- Holds the battery of a small flying cart on its bed, and must open and close by hand at the field.
- Battery: 52 mm long, 42 mm wide, 37 mm high, long edges rounded to 6 mm, 150 g.
- It stands on a 1 mm rubber mat on a bed 42 mm wide and 3 mm thick, whose long lower edges are chamfered by 1 mm. To trim the cart, it can be strapped up to 20 mm further forward on the mat.
- Under the bed there is a cross slot 52.8 mm long and 1.8 mm high.
- A brake arm swings on each side, 42 mm from the middle; stay within 35 mm.
- Gusts and landings pull with up to four times the battery's weight, 6 N.
- Dry weather, frequent battery changes.
- 150 a year.

A strip of back-to-back hook-and-loop cloth closes on itself, so it needs no buckle. At 1.5 mm thick it passes through the 1.8 mm slot, and its 52 mm width covers the full length of the battery in its rearmost place. With the battery 20 mm forward, the cloth still covers 32 mm of it, 6 mm past its middle.

The strip runs under the bed, up the right side, over the top and down the left side, where its ends overlap by 24 mm. The lap is 24 x 52 = 1,248 mm², so even the whole 6 N puts only 0.005 N/mm² of shear on it. Two layers there reach 24 mm from the middle, well inside the arms.

The loop is 0.2 mm lower than the stack of bed, mat and battery, so closing it presses the battery onto the mat. The blank is a plain rectangle, cut by laser.

The model, in OpenSCAD:

```openscad
// Battery wrap.

$fn = 96;

KEEL_W = 42;
BED_T = 3;
MAT_T = 1;
BATTERY_L = 52;
BATTERY_H = 37;
BATTERY_R = 6;
// the wrap closes on the left side
WRAP_T = 1.5;
LAP_Z = 6;
LAP_L = 24;
// drawn tight over the battery
WRAP_Y = (KEEL_W + WRAP_T) / 2;
WRAP_TOP = BED_T + MAT_T + BATTERY_H + WRAP_T / 2 - 0.2;
LAP_Y = WRAP_Y + WRAP_T + 0.05;

IN_Y = WRAP_Y - WRAP_T / 2;
OUT_Y = WRAP_Y + WRAP_T / 2;
IN_TOP = WRAP_TOP - WRAP_T / 2;
OUT_TOP = WRAP_TOP + WRAP_T / 2;
IN_LAP = LAP_Y - WRAP_T / 2;
OUT_LAP = LAP_Y + WRAP_T / 2;
// bottom bends
IN_R = WRAP_T;
OUT_R = 2 * WRAP_T;
// top bends
IN_TOP_R = BATTERY_R;
OUT_TOP_R = BATTERY_R + WRAP_T;

// quarter bend of radius r about [y, z], from angle a0 to a1
function bend(y, z, r, a0, a1) =
    let (n = $fn / 4)
    [for (i = [0:n])
        let (a = a0 + (a1 - a0) * i / n)
        [y + r * cos(a), z + r * sin(a)]];

module wrap_profile() {
    polygon(concat(
        // outer face
        [[OUT_Y, LAP_Z + LAP_L]],
        bend(OUT_Y - OUT_R, -WRAP_T + OUT_R, OUT_R, 0, -90),
        bend(-OUT_Y + OUT_R, -WRAP_T + OUT_R, OUT_R, -90, -180),
        bend(-OUT_Y + OUT_TOP_R, OUT_TOP - OUT_TOP_R, OUT_TOP_R, 180, 90),
        bend(OUT_LAP - OUT_TOP_R, OUT_TOP - OUT_TOP_R, OUT_TOP_R, 90, 0),
        [[OUT_LAP, LAP_Z]],
        // inner face
        [[IN_LAP, LAP_Z]],
        bend(IN_LAP - IN_TOP_R, IN_TOP - IN_TOP_R, IN_TOP_R, 0, 90),
        bend(-IN_Y + IN_TOP_R, IN_TOP - IN_TOP_R, IN_TOP_R, 90, 180),
        bend(-IN_Y + IN_R, IN_R, IN_R, 180, 270),
        bend(IN_Y - IN_R, IN_R, IN_R, 270, 360),
        [[IN_Y, LAP_Z + LAP_L]]
    ));
}

rotate([90, 0, 90])
    linear_extrude(height = BATTERY_L)
        wrap_profile();
```
